Close off the drive side of a robot track's carriage, so that hands, chips and splash stay away from the gear drive under the top plate. The plate is 900 mm long and 35 mm thick.

Take its underside and outer edge as datum:
- The drive's inner guard comes to 30 mm inside the edge and reaches 200 mm down.
- Fixed flags on the track pass below. Their tops are 214 mm down, and they reach to 90 mm inside the edge.
- A cable chain runs 44 mm outside the edge.

The cover rides with the carriage at up to 1.33 m/s. It carries only its own weight and the odd knock. A fitter must be able to take it off from above, since the trough beside it blocks a spanner from below. 100 a year.

A folded sheet does it: an outer wall flush with the plate's edge, a lip under the plate and a flap at each end. The wall goes 200 mm down. That hides the guard completely and still passes 14 mm over the flags.

The end flaps run 100 mm inward. They close the corners and stiffen the wall's free ends. The lip is 45 mm wide and carries three clinch nuts, 25 mm in from the edge and 210 mm apart. Long M6 screws come down through the plate into them, so the fitter works from above and has no loose nuts to hold.

It is 2.5 mm S235, about 5 kg, laser-cut in one blank. At the upper corners lip and flaps each stop 8 mm short, so the bends do not run into each other. Paint protects it from coolant.

CAD program (FreeCAD, mm):

```python
"""Drive cover. The outer wall lies on z = 0, its length along x and its lower edge on y = 0."""

import FreeCAD as App
import Part
from FreeCAD import Vector

CARRIAGE_L = 900
COVER_T, COVER_R, COVER_H, COVER_FLAP, COVER_LIP, COVER_NOTCH = 2.5, 2.5, 200, 100, 45, 8
COVER_SCREW_IN, COVER_SCREW_Y = 25, (-210, 0, 210)
CLINCH = {6: (8.7, 11, 4)}  # hole, body and height of a clinch nut
EDGE_BREAK = 0.3  # pieces too large to tumble have their cut edges broken with a flap disc before they are painted


def bent_section(line, t, r):
    """Sheet of thickness t along the corners of its middle line, with inside radius r.

    The line lies in x and z, and each of its bends is a right angle to the left.
    """
    points = [Vector(x, 0, z) for x, z in line]
    normals = []
    for a, b in zip(points, points[1:]):
        along = (b - a).normalize()
        normals.append(Vector(-along.z, 0, along.x))

    sides, starts, ends = [], [], []
    for radius in (r, r + t):
        offset = r + t / 2 - radius
        start = points[0] + normals[0] * offset
        starts.append(start)
        side = []
        for corner, n1, n2 in zip(points[1:-1], normals, normals[1:]):
            center = corner + (n1 + n2) * (r + t / 2)
            a, b = center - n1 * radius, center - n2 * radius
            middle = center - (n1 + n2).normalize() * radius
            side.append(Part.LineSegment(start, a).toShape())
            side.append(Part.Arc(a, middle, b).toShape())
            start = b
        stop = points[-1] + normals[-1] * offset
        side.append(Part.LineSegment(start, stop).toShape())
        ends.append(stop)
        sides.append(side)

    inside, outside = sides
    first_tip = Part.LineSegment(starts[1], starts[0]).toShape()
    last_tip = Part.LineSegment(ends[0], ends[1]).toShape()
    return Part.Face(Part.Wire(inside + [last_tip] + outside[::-1] + [first_tip]))


def across_y(section, length):
    """Extrudes a section in x and z along y, to both sides."""
    return section.translated(Vector(0, -length / 2, 0)).extrude(Vector(0, length, 0))


def folded_strip(line, t, r, length):
    """Sheet folded along y, with its cut edges broken."""
    strip = across_y(bent_section(line, t, r), length)
    tips = [Vector(x, 0, z) for x, z in (line[0], line[-1])]
    cut_edges = []
    for edge in strip.Edges:
        c = edge.CenterOfMass
        if abs(abs(c.y) - length / 2) < 1e-4 or min(c.distanceToPoint(tip) for tip in tips) < t:
            cut_edges.append(edge)
    return strip.makeChamfer(EDGE_BREAK, cut_edges)


t, end, short = COVER_T, CARRIAGE_L / 2, COVER_H - COVER_NOTCH
flaps = [(t / 2 - end, COVER_FLAP), (t / 2 - end, t / 2), (end - t / 2, t / 2), (end - t / 2, COVER_FLAP)]
lip = [(short - t, t / 2), (COVER_H - t / 2, t / 2), (COVER_H - t / 2, COVER_LIP)]

cover = folded_strip(flaps, t, COVER_R, short).translated(Vector(0, short / 2, 0))
lip_strip = folded_strip(lip, t, COVER_R, CARRIAGE_L - 2 * COVER_NOTCH)
lip_strip.rotate(Vector(0, 0, 0), Vector(0, 0, 1), 90)
cover = cover.fuse(lip_strip).removeSplitter()
for y in COVER_SCREW_Y:
    cover = cover.cut(Part.makeCylinder(CLINCH[6][0] / 2, 2 * t, Vector(y, COVER_H, COVER_SCREW_IN), Vector(0, -1, 0)))

result = cover
Part.show(result)
```
